In a fluid-filled sphere, a levelling platform hangs on three strands, each 0.1 mm thick, which are also its electric leads; their wires are insulated by enamel 0.002 mm thick. This part holds their ceramic guide below the sphere's cap and leads the strands up toward a socket in that cap. From the sphere's centre, the guide's shoulder is at 33 mm, with a tail 2.9 mm in diameter and 6 mm long above it. The cap's underside is at 132 mm, where an M6 thread takes 10 mm of the part, locked by a nut 5.2 mm high. The strands must come out below the nut. The platform weighs 210 g dry, and may pull sideways by that much during assembly. The fluid is salted; 100 a year.

A tube does both jobs, as a post and as a conduit. I take 6 mm 316 tube with a 3 mm bore, which resists the salted fluid, takes the M6 thread on its own outside and fits the guide's tail for gluing.

Cut to 109 mm, it reaches from the guide's shoulder to 10 mm inside the cap. The thread is 19 mm long: 10 for the cap, 5.2 for the nut and the rest to run the nut clear. A 2 mm cross hole, 83 mm from the lower end, lets the strands out about 10 mm below the nut. Sharp edges there could cut the strands' enamel and short the leads through the steel. So all four are rounded to 0.3 mm, in the bore as well as outside, and polished with abrasive cord drawn through hole and bore.

The weakest section is the thread's core. With 210 g pulling sideways at the guide it sees 2.06 N × 99 mm / 9 mm³ = 23 MPa, so the guide stays where it was set.

The model, in CadQuery:

```python
"""Stalk. A tube; the three strands go up it and out through its side to the socket in the cap.

z = 0 is its lower end, 33 mm above the sphere's centre.
"""

import cadquery as cq

NECK_TOP = 140
BALL_CAP_PILOT = 8
STALK_M = 6
STALK_BORE = 3
STALK_IN = 10
STALK_WAY_D = 2
STALK_WAY_Z = 116
STALK_WAY_ROUND = 0.3  # polished, so that the edges don't cut the strands' enamel
GUIDE_Z = 25
GUIDE_H = 8
STALK_Z, STALK_TOP = GUIDE_Z + GUIDE_H, NECK_TOP - BALL_CAP_PILOT + STALK_IN


tube = (
    cq.Workplane("XY")
    .circle(STALK_M / 2)
    .circle(STALK_BORE / 2)
    .extrude(STALK_TOP - STALK_Z)
    .rotate((0, 0, 0), (0, 0, 1), 90)  # keeps the cylinders' seams clear of the cross hole
)

way = (
    cq.Workplane(cq.Plane(origin=(-STALK_M, 0, STALK_WAY_Z - STALK_Z), xDir=(0, 0, -1), normal=(1, 0, 0)))
    .circle(STALK_WAY_D / 2)
    .extrude(2 * STALK_M)
)

result = (
    tube.cut(way)
    .edges("%BSPLINE")
    .fillet(STALK_WAY_ROUND)  # the cross hole's edges, in the bore and outside
)
```
